- Houses a servo motor's brake and encoder, centres the encoder and holds two cable glands.
- Datum: the front edge, where the can meets the 70 mm motor shield.
- Shield spigot: 65.96 mm, 0 to 9, then an O-ring of 1.5 mm cord. Four M3 threads in it at 4.5, at 45 degrees and every 90.
- Brake: 48 mm across, 9 to 36; screw heads to 39.
- Encoder base: seats at 43, facing rearward; 51.96 mm spigot 2 deep, 63 mm flange, four M3 screws on a 58 mm circle at 45 degrees and every 90.
- Lid: 66.96 mm, 4 thick; two M3 x 40 screws at 90 and 270 degrees on that circle.
- Wire loops reach 69.5.
- Glands on +x: M16 at 24 (19 mm sealing ring), M12 at 62 (15 mm ring).
- Four 1 mm wires pass the encoder's seat at radius 29, within 21 degrees of +x.
- Room: 100 mm long, 60 mm from axis to wall, but 90 mm on +x, where the glands end at 58 and the cables must bend.
- Dry room at 25 °C, in which the can's own wall runs near 90 °C; 400 a year.

An open sleeve lets the wires be plugged in from behind, after the can is on the motor. A rib inside carries the encoder, and the lid's long screws thread into the same rib, so the thin rear rim needs no threads.

The 66 mm seat and the rib's 52 mm bore are turned in one chucking from the front, which puts the encoder on the motor's axis. The rib is 6 mm thick with six M3 threads. A curved notch on +x passes the brake's wires.

The lid's seat starts at 70 mm, just behind the wire loops, and the can ends flush with the lid at 74 mm.

The outside is 73 mm. Flats 1.5 and 1 mm deep give each gland's ring a full seat. The wall leaves 4 mm of thread for the M16 gland and 3.5 mm for the M12, only two to three turns, so the nylon glands must be tightened gently.

6061-T6 tube spreads the heat. Its bore must start under the rib's 52 mm, so about half its metal is still bored out, but solid bar would need over twice as much boring. Four countersunk holes keep the fixing screws flush.

At 90 °C the outside burns a hand in under a second, and a plain can doesn't show its heat. So two hot-surface signs, the yellow triangle W017 of ISO 7010 with 25 mm sides, are stuck on the finished paint. They sit at 43, at 45 and 315 degrees, clear of the screws and the glands' flats, so that one stays in sight whichever way the cables bend. They are of polyester, with an acrylic glue rated to 150 °C. They only warn: the wall stays as hot.

CAD program (CadQuery, mm):

```python
"""Rear can. Its front edge is z = 0 and z points to the rear; names in _Y count from the actuator's mounting face, 204 mm further forward."""

import math
import cadquery as cq

EDGE = 0.3  # broken edge
LEAD_IN = 0.5
CLEAR = {2: 2.4, 3: 3.4, 4: 4.5, 5: 5.5}
FLAT_HEAD_SINK = 6.8
CORD_GAP = 1.15
POLE_ANGLES = range(45, 360, 90)
BRAKE_Y = 213
RIB_Y, RIB_T, RIB_BORE, RIB_PCD, RIB_NOTCH_W, RIB_NOTCH_ARC = 241, 6, 52, 58, 10, 40
RIB_BACK_Y, RIB_NOTCH_R = RIB_Y + RIB_T, 25.5
BASE_ANGLES = range(45, 360, 90)
CAN_Y, CAN_L, CAN_D, CAN_R = 204, 74, 73, 1.5
CAN_BORE, CAN_REAR_BORE, CAN_SEAT_D = 62, 64, 66
CAN_SCREW_Y = 208.5
LID_D, LID_T, LID_ANGLES = 67, 4, (90, 270)
LID_Y = CAN_Y + CAN_L - LID_T
GLAND_M16 = dict(d=16, flats=19, high=23, seal=13.2, seat=23)
GLAND_M12 = dict(d=12, flats=15, high=21, seal=9.8, seat=19)
BRAKE_GLAND_Y = 228
BRAKE_GLAND_R = 35
ENCODER_GLAND_Y = 266
ENCODER_GLAND_R = 35.5


def C(size):
    return "chamfer", size


def R(size):
    return "radius", size


def from_station(y, section):
    return [(d, z - y, *corner) for d, z, *corner in section]


CAN_SECTION = from_station(CAN_Y, [
    (CAN_SEAT_D, CAN_Y, C(EDGE)), (CAN_D, CAN_Y, C(EDGE)), (CAN_D, CAN_Y + CAN_L, R(CAN_R)), (LID_D, CAN_Y + CAN_L, C(LEAD_IN)), (LID_D, LID_Y), (CAN_REAR_BORE, LID_Y, C(EDGE)), (CAN_REAR_BORE, RIB_BACK_Y),
    (RIB_BORE, RIB_BACK_Y, C(LEAD_IN)), (RIB_BORE, RIB_Y, C(EDGE)), (CAN_BORE, RIB_Y), (CAN_BORE, BRAKE_Y + CORD_GAP, C(EDGE)), (CAN_SEAT_D, BRAKE_Y + CORD_GAP)])


def polar(r, angle):
    return r * math.cos(math.radians(angle)), r * math.sin(math.radians(angle))


def half_section(section):
    """The sketch that a turned piece is revolved from."""
    points = [(d / 2, z) for d, z, *_ in section]
    sketch = cq.Sketch().polygon([*points, points[0]])
    for d, z, *corner in section:
        for kind, size in corner:
            sketch.reset().vertices(cq.selectors.NearestToPointSelector((d / 2, z, 0)))
            if kind == "chamfer":
                sketch.chamfer(size)
            else:
                sketch.fillet(size)
    return sketch.reset()


def radial(z, r, angle=0):
    """A workplane on the side, with its z outward and its x along the axis."""
    return cq.Workplane(cq.Plane(origin=(*polar(r, angle), z), xDir=(0, 0, -1), normal=(*polar(1, angle), 0)))


def arc_slot(r, arc, width, angle, z):
    """The outline of a slot that follows a circle, with its middle at the angle."""
    start, end = angle - arc / 2, angle + arc / 2
    inner, outer = r - width / 2, r + width / 2

    def cap(at, side):
        (x, y), (dx, dy) = polar(r, at), polar(width / 2, at + side * 90)
        return x + dx, y + dy

    return (
        cq.Workplane("XY", origin=(0, 0, z))
        .moveTo(*polar(outer, start))
        .threePointArc(polar(outer, angle), polar(outer, end))
        .threePointArc(cap(end, 1), polar(inner, end))
        .threePointArc(polar(inner, angle), polar(inner, start))
        .threePointArc(cap(start, -1), polar(outer, start))
        .close()
    )


can = cq.Workplane("XZ").placeSketch(half_section(CAN_SECTION)).revolve(360, (0, 0, 0), (0, 1, 0))
can = can.cut(arc_slot(RIB_NOTCH_R, RIB_NOTCH_ARC, RIB_NOTCH_W, 0, RIB_Y - CAN_Y).extrude(RIB_T))  # the brake's wires pass here
can = (
    can.copyWorkplane(cq.Workplane("XY", origin=(0, 0, RIB_BACK_Y - CAN_Y)))
    .pushPoints([polar(RIB_PCD / 2, a) for a in [*BASE_ANGLES, *LID_ANGLES]])
    .hole(3, RIB_T)
)
for a in POLE_ANGLES:
    can = (
        can.copyWorkplane(radial(CAN_SCREW_Y - CAN_Y, CAN_D / 2, a))
        .pushPoints([(0, 0)])
        .cskHole(CLEAR[3], FLAT_HEAD_SINK, 90, CAN_D / 8)
    )
for gland, y, r in ((GLAND_M16, BRAKE_GLAND_Y, BRAKE_GLAND_R), (GLAND_M12, ENCODER_GLAND_Y, ENCODER_GLAND_R)):
    can = (
        can.copyWorkplane(radial(y - CAN_Y, CAN_D / 2))
        .pushPoints([(0, 0)])
        .cboreHole(gland["d"], gland["seat"], CAN_D / 2 - r, CAN_D / 4)
    )

# Two hot-surface signs are stuck on the outside at z = 43, 45 degrees to each side of the glands.
result = can
```
